Background: a robot tool changer is centred by pins that enter replaceable sockets in an aluminium housing. Design the socket. Datum: its axis and the joint plane, z up; the pin comes from below.

- Housing hole: 10 H7, from z 5 to 15.2, then 6.6 mm.
- Pin when home: 5.97 mm from z 4.7 to 8.0, 5.7 mm up to z 15.5, then tapering to 3.6 mm at z 18.5.
- One pin of each pair touches only on two strips, 1.6 mm wide.
- Side load: 1,360 N on the strips, 1,490 N on the fully round pin.
- Sideways play: at most 0.04 mm.
- The pin may arrive 1.5 mm off centre and 1° tilted.
- Nothing may stand below z 5.
- The workshop must be able to pull it out from below.
- Quantity: 2,000 a year.

On the narrow strips the contact is 1,360 / (1.6 x 1.6), about 530 MPa, so the bush is hardened 100Cr6, turned and then ground.

It is 10 mm long and 10.04 mm across, a press fit that closes the 6 mm bore by about 0.01 mm. That leaves 0.02 mm of play on the pin. The close land is only 2 mm long and overlaps the pin's by 1.6 mm, so a tilted pin isn't gripped early.

Below the land the mouth flares to 8 mm over 1.2 mm and catches a 3.6 mm tip from 2.2 mm off centre. Above it the bore opens to 7 mm. This gives the tilted pilot room and leaves a sloped 0.5 mm shoulder for a puller's claws. Seated at the top of its hole, the bush lies 0.2 mm inside the housing's face. A slight taper on the pressed end starts it straight.

CAD program (CadQuery, mm):

```python
"""Bush, drawn upside down: z = 0 is the pressed end, at z 15.2 in the housing, and z = 10 the mouth, at z 5.2."""

import cadquery as cq

PRESS, BUSH_PRESS, PRESS_LEAD, PRESS_LEAD_L = 0.03, 0.04, 0.25, 1
PIN_D = 6
BUSH_D = 10
BUSH_L = 10
BUSH_MOUTH_D = 8
BUSH_MOUTH_L = 1.2
BUSH_LAND_L, BUSH_RELIEF = 2, 0.5  # a puller grips behind the land


def pressed_end(d, press=PRESS):
    r = (d + press) / 2
    return [(r - PRESS_LEAD, 0), (r, PRESS_LEAD_L)]


def bush_outline():
    return pressed_end(BUSH_D, BUSH_PRESS) + [((BUSH_D + BUSH_PRESS) / 2, BUSH_L)]


def bush_bore():
    """From the mouth back."""
    r, land = PIN_D / 2, BUSH_L - BUSH_MOUTH_L
    relief = [(r + BUSH_RELIEF, land - BUSH_LAND_L - BUSH_RELIEF), (r + BUSH_RELIEF, 0)]
    return [(BUSH_MOUTH_D / 2, BUSH_L), (r, land), (r, land - BUSH_LAND_L), *relief]


outside = bush_outline()
inside = bush_bore()

result = (
    cq.Workplane("XZ")
    .polyline(outside + inside)
    .close()
    .revolve(360, (0, 0, 0), (0, 1, 0))
)
```
